- Carries two swinging propeller blades on a small motor and turns them. 400,000 a year.
- Datum: flat top of the motor, 18.5 mm across, on the shaft's axis.
- Motor: a 2 mm shaft stands up through the middle. Two 3 mm holes lie 11 apart, with 2.7 mm free depth above the coils. Two M1.6 threads lie 10.6 apart, square to the holes.
- Blades: eyes 3.6 thick with 2.7 mm bores, pivoting 5 mm from the axis, in line with the 3 mm holes.
- A cap above has its roof's underside at 4.8 mm, with 2.6 mm holes over the pivots. Two M1.6 screws clamp it down through this part.
- Loads at 8,500 rpm: 20 N outward from each blade, 8 mN·m of torque.
- The blades must straighten by themselves as the motor starts.

The blades' pull and their free swing decide this part. I mould it in nylon 6, which is tough and slides well, as a 17.4 mm disc 1 mm thick with the pivots in one piece. Separate steel pins would add 800,000 small parts a year.

The pins are 2.5 mm across and reach 5.9 mm, into the cap, which then shares the load. Even if the disc alone held a pin, 20 N on a 1.9 mm lever gives 25 MPa, which nylon stands. A thin pin also keeps friction low: at a coefficient of 0.3 a blade can stick only about 5 degrees off straight.

Below, two dogs of 2.88 mm enter the motor's holes by 1.5 mm and stay clear of the coils. They carry the torque, 0.008 / 0.011 = 0.7 N each, so the clamping screws needn't. Pins and dogs have chamfered tips, as the stack goes together from above.

The model, in CadQuery:

```python
"""Hub base. Plate with the blades' pivot pins above, and two dogs below that clock it to the bell and carry the torque."""

import cadquery as cq

BIG, SMALL, MACHINE = 1.7, 1.4, 1.6  # thread-forming screws, and M1.6
CLEAR = {BIG: 1.9, SMALL: 1.6, MACHINE: 1.8}
DRIVE_R, DRIVE_D = 5.5, 3  # two holes in the bell, for the hub's dogs
BEARING = (2, 5, 2.5)  # MR52: bore, outside, width
SHAFT_D = BEARING[0]
HUB_D = 17.4
HUB_PLATE = 1
PIVOT_R = 5
PIVOT_D, PIVOT_TOP, DOG_HIGH = 2.5, 5.9, 1.5
HUB_SCREW_R = 5.3

# Plate, with a chamfered mouth under the shaft hole
base = (
    cq.Workplane("XY")
    .circle(HUB_D / 2)
    .circle((SHAFT_D + 0.1) / 2)
    .extrude(HUB_PLATE)
    .faces("<Z")
    .edges(cq.selectors.RadiusNthSelector(0))
    .chamfer(0.3)
)

# Screw holes
base = (
    base.faces(">Z")
    .workplane(origin=(0, 0, HUB_PLATE))
    .pushPoints([(0, HUB_SCREW_R), (0, -HUB_SCREW_R)])
    .hole(CLEAR[MACHINE])
)

# Pivot pins
base = (
    base.faces(">Z")
    .workplane(origin=(0, 0, HUB_PLATE))
    .pushPoints([(PIVOT_R, 0), (-PIVOT_R, 0)])
    .circle(PIVOT_D / 2)
    .extrude(PIVOT_TOP - HUB_PLATE)
    .faces(">Z")
    .edges()
    .chamfer(0.3)
)

# Dogs
base = (
    base.faces("<Z")
    .workplane(origin=(0, 0, 0))
    .pushPoints([(DRIVE_R, 0), (-DRIVE_R, 0)])
    .circle((DRIVE_D - 0.12) / 2)
    .extrude(DOG_HIGH)
    .faces("<Z")
    .edges()
    .chamfer(0.4)
)

result = base
```
